In the corners of an air cylinder's end caps, one nut has to hold a tie rod from inside and take a bracket's screw from outside.

Depths count from the cap's outer face:
- The aluminium cap has a 10.4 mm counterbore, 23.1 mm deep, then a 6.6 mm hole.
- The M6 tie rod comes up to 14.5 mm below the face. It is tightened to 5 N m by turning the nut, which can only be reached from outside.
- The M6 bracket screw enters up to 12 mm and is set to 4 N m. The bracket lies flat on the cap, so the nut must not stand proud.
- 80,000 a year.

Two screws on one axis call for a sleeve tapped right through. 80,000 a year suits cold heading from C10C wire, with the thread tapped afterwards and zinc on top.

The nut is 10 mm across and 23 long, which leaves it 0.1 mm below the face. The only place for a tool is inside, so the outer end has a hexagon socket 4 mm deep for a 6 mm key. At 6.1 mm across flats it also lets the M6 screw pass. About 1.5 mm of wall is left outside its corners.

Below the socket a screw reaching 12 mm has 7.9 mm of thread, 1.3 diameters in steel. The tie rod has 8.6 mm. At 4 N m the screw pulls about 3.3 kN, less than the tie rod's 4.2 kN, so the nut stays seated.

The model, in CadQuery:

```python
"""Sleeve nut. Tapped through: the tie rod takes the inner end, a mounting screw the outer.

z = 0 is the outer end, 0.1 mm below the cap's face; z runs inward.
"""

import math

import cadquery as cq

FINE_EDGE = 0.3
TIE_M = 6
NUT_D, NUT_EDGE = 10, 0.2
NUT_L = 23
SOCKET_AF, SOCKET_DEPTH, SOCKET_MOUTH = 6.1, 4, 7.2  # for a 6 mm key

socket = cq.Workplane("XY").polygon(6, SOCKET_AF / math.cos(math.pi / 6)).extrude(SOCKET_DEPTH)
mouth = cq.Workplane(obj=cq.Solid.makeCone(SOCKET_MOUTH / 2, 0, SOCKET_MOUTH / 2))

nut = (
    cq.Workplane("XY")
    .circle(NUT_D / 2)
    .extrude(NUT_L)
    .edges("%CIRCLE")
    .chamfer(NUT_EDGE)
    .cut(socket)
    .cut(mouth)
    .faces(">Z")
    .workplane(origin=(0, 0, NUT_L))
    .hole(TIE_M)
    .faces(">Z")
    .edges(cq.selectors.RadiusNthSelector(0))
    .chamfer(FINE_EDGE)
)

result = nut
```
